Eight LED arcs spin round a drone at 180 rpm. This hub holds their lower ends and drives them.

Datum: the shaft's axis, with one arc at 0°; heights from the hub's upper face.
- Arcs: every 45°. Their level ends are channels 12 mm wide that start at 57 mm radius, with M3 holes at 63 and 75 mm.
- Shaft: 17.97 mm. Its collar, 34 mm across, sits on the upper face, with four M3 threads at 13 mm radius, from 22.5° and every 90°.
- A circuit board stands on four M3 spacers at 52 mm radius, from 45° and every 90°.
- Eight connector pairs, 22 x 12 mm, need a seat near 100 mm radius, midway between arcs.
- A fixed housing, 46 mm across, lies 5.7 mm below.
- Loads: 1 N m of drive torque, and 4 N outward from each arc.
- The finished rotor must be balanced. 5 a year.

The hub must space the arcs evenly, so each channel lies in a slot 12.15 mm wide and 1 mm deep. The slot's sides set the angle, and the two screws only clamp.

The rest is a wheel 210 mm across: a core, eight spokes 16 mm wide under the arcs, and a 9 mm rim. The rim carries the connectors and 16 plain holes, in which screws are added to balance the rotor. These holes lie midway between arcs and connectors, so both stay clear.

I use 3 mm 6061-T6 plate. It leaves 2 mm under the slots, and 1 mm between the screw heads below and the fixed housing.

The outline, windows and holes are laser-cut. The shaft's bore is cut undersize, then milled to 18 mm along with the slots, so that the arcs run true to the shaft.

The part in build123d (millimetres):

```python
"""Lower hub. Its lower face is z = 0; the upper face, the brief's datum for heights, is z = 3."""

from math import cos, radians, sin
from build123d import *

THICK_PLATE = 3
M3_CLEAR = 3.4
ARCS = 8
RIB_W = 12
RIB_END = 57
RIB_SCREWS = (63, 75)
RIB_SLOT_W, RIB_SLOT_DEPTH, RIB_SLOT_ROUND = RIB_W + 0.15, 1, 2  # slots in the hubs space the arcs
HUB_SPOKE = 16
LOWER_HUB_R = 105
LOWER_HUB_RIM = 9
LOWER_HUB_CORE = 34
TRIM_HOLES = 2 * ARCS  # in the rim, for the screws that balance the rotor
HUB_BOARD_BOLTS = 52
COLLAR_BORE = 18
COLLAR_BOLTS = 13
SHAFT_TURN = 157.5  # added to 45, it puts the collar's screw holes at 22.5 degrees and every 90


def polar(r, turn, z=0):
    return Vector(r * cos(radians(turn)), r * sin(radians(turn)), z)


def ring(r, count, start=0):
    """Points evenly spaced on a circle."""
    return [tuple(polar(r, start + 360 * k / count))[:2] for k in range(count)]


HUB_BOARD_HOLES = ring(HUB_BOARD_BOLTS, 4, 45)
RIB_HOLES = [p for r in RIB_SCREWS for p in ring(r, ARCS)]


def sector_windows(inner, outer, spoke, count):
    """The windows between a core, a rim and spokes."""
    with BuildSketch() as windows:
        Circle(outer)
        Circle(inner, mode=Mode.SUBTRACT)
        with PolarLocations(outer / 2, count):
            Rectangle(outer + spoke, spoke, mode=Mode.SUBTRACT)
        fillet(windows.vertices(), 3)
    return windows.sketch


def rib_slots(reach):
    """The seats of the ribs, open at a hub's rim."""
    with BuildSketch() as slots:
        with PolarLocations(RIB_END - RIB_SLOT_ROUND, ARCS):
            RectangleRounded(reach, RIB_SLOT_W, RIB_SLOT_ROUND, align=(Align.MIN, Align.CENTER))
    return slots.sketch


trim = ring(LOWER_HUB_R - LOWER_HUB_RIM / 2, TRIM_HOLES, 180 / TRIM_HOLES)
with BuildPart() as hub:
    with BuildSketch():
        Circle(LOWER_HUB_R)
        add(sector_windows(LOWER_HUB_CORE, LOWER_HUB_R - LOWER_HUB_RIM, HUB_SPOKE, ARCS), mode=Mode.SUBTRACT)
        Circle(COLLAR_BORE / 2, mode=Mode.SUBTRACT)
        with Locations(*ring(COLLAR_BOLTS, 4, 45 + SHAFT_TURN), *HUB_BOARD_HOLES, *RIB_HOLES, *trim):
            Circle(M3_CLEAR / 2, mode=Mode.SUBTRACT)
    extrude(amount=THICK_PLATE)
    with BuildSketch(Plane.XY.offset(THICK_PLATE)):
        add(rib_slots(LOWER_HUB_R))
    extrude(amount=-RIB_SLOT_DEPTH, mode=Mode.SUBTRACT)

result = hub.part
```
